- Drives a wind-up timer's turning head back through 300° after each winding.
- Datum: the head's axis.
- Inner end: a 3.2 mm post at a radius of 9.0 mm, beside a drum of 10.4 mm radius on which the first coil lies.
- Outer end: a 3.2 mm post at a radius of 22.0 mm on the turning base.
- Room: a well of 24.8 mm radius, with 5.3 mm of height between arbor and cover plate.
- Torque: at least 130 N mm at the end of the run, because bearings and seals take 30; at most 175 N mm fully wound, so that the winding clutch holds. The timer's rate follows torque, so it should fall by less than a fifth over the run.
- It is fitted preloaded, and never runs down fully.
- Greased, some damp. One per timer, 200,000 a year.

Level torque calls for a long, thin ribbon that starts well wound. I coil extra-hard 301 stainless strip, 0.4 × 5 mm, which fits the 5.3 mm height and doesn't rust. Fitted and nearly fully wound, as the program draws it, the spring has twelve and a half turns between radii of 11 and 20 mm, which take about 1.2 m of strip. The rate is then 190,000 × 0.0267 / 1217 = 4.2 N mm a radian, so 300° costs only about 22 N mm. With some five turns of preload, the torque runs from about 160 N mm down to 137.

The spring must not be coiled to the drawn shape: it would have no torque there, and would bind on the drum after two more turns. As drawn it gives about 157 N mm, which takes 157 / 4.2 = 37 rad, or six turns. So it is coiled to about six and a half turns, opening from a radius of about 17 mm at the inner end to 53 mm at the outer, and goes into its well from a winder.

At 160 N mm the ribbon's stress is 6 × 160 / (5 × 0.4²) = 1200 MPa. Full-hard 301 yields at about 965 MPa and would take a set, so the strip must be extra hard, with a tensile strength of at least 1700 MPa. A 0.3 mm ribbon at the same stress would give only 90 N mm.

The coils have a pitch of 0.75 mm, which leaves 0.35 mm between them for grease. Each end is a half-round hook with a short tail, which slips over its post without rivet or screw.

The part in FreeCAD (millimetres):

```python
"""Mainspring, drawn as fitted and nearly fully wound; its free shape is far more open."""

import FreeCAD as App
import Part
from FreeCAD import Vector

RIBBON_T, RIBBON_W, COIL_R, COIL_PITCH, HALF_COILS, HOOK_R, HOOK_TAIL = 0.4, 5, 11, 0.75, 25, 1.8, 1.5
COIL_RADII = [COIL_R + k * COIL_PITCH / 2 for k in range(HALF_COILS)]
INNER_HOOK = COIL_RADII[0] - COIL_PITCH / 4 - HOOK_R
OUTER_HOOK = COIL_RADII[-1] + COIL_PITCH / 4 + HOOK_R

HOOK_IN, HOOK_OUT = HOOK_R - RIBBON_T / 2, HOOK_R + RIBBON_T / 2
Z0 = -RIBBON_W / 2


def half_circle(side, x, r):
    return Part.Arc(Vector(x - side * r, 0, Z0), Vector(x, side * r, Z0), Vector(x + side * r, 0, Z0)).toShape()


def hook_tail(x_start, x_end):
    return Part.makePolygon([
        Vector(x_start, 0, Z0),
        Vector(x_start, -HOOK_TAIL, Z0),
        Vector(x_end, -HOOK_TAIL, Z0),
        Vector(x_end, 0, Z0),
    ]).Edges


# Each half circle: its side of the X axis (1 above, -1 below), centre and radius
half_coils = []
for k, r in enumerate(COIL_RADII):
    side = 1 if k % 2 else -1
    half_coils.append((side, side * COIL_PITCH / 4, r))

# Origin: the middle of the coil. Half circles wind outward clockwise between two hooks
outline = hook_tail(INNER_HOOK - HOOK_IN, INNER_HOOK - HOOK_OUT)
outline.append(half_circle(1, INNER_HOOK, HOOK_OUT))

# Outer face of the ribbon, from the inner hook to the outer one
for side, x, r in half_coils:
    outline.append(half_circle(side, x, r + RIBBON_T / 2))

outline.append(half_circle(1, -OUTER_HOOK, HOOK_IN))
outline += hook_tail(-OUTER_HOOK - HOOK_IN, -OUTER_HOOK - HOOK_OUT)
outline.append(half_circle(1, -OUTER_HOOK, HOOK_OUT))

# Inner face of the ribbon, back to the inner hook
for side, x, r in reversed(half_coils):
    outline.append(half_circle(side, x, r - RIBBON_T / 2))

outline.append(half_circle(1, INNER_HOOK, HOOK_IN))

spring = Part.Face(Part.Wire(outline)).extrude(Vector(0, 0, RIBBON_W))

result = spring
Part.show(result)
```
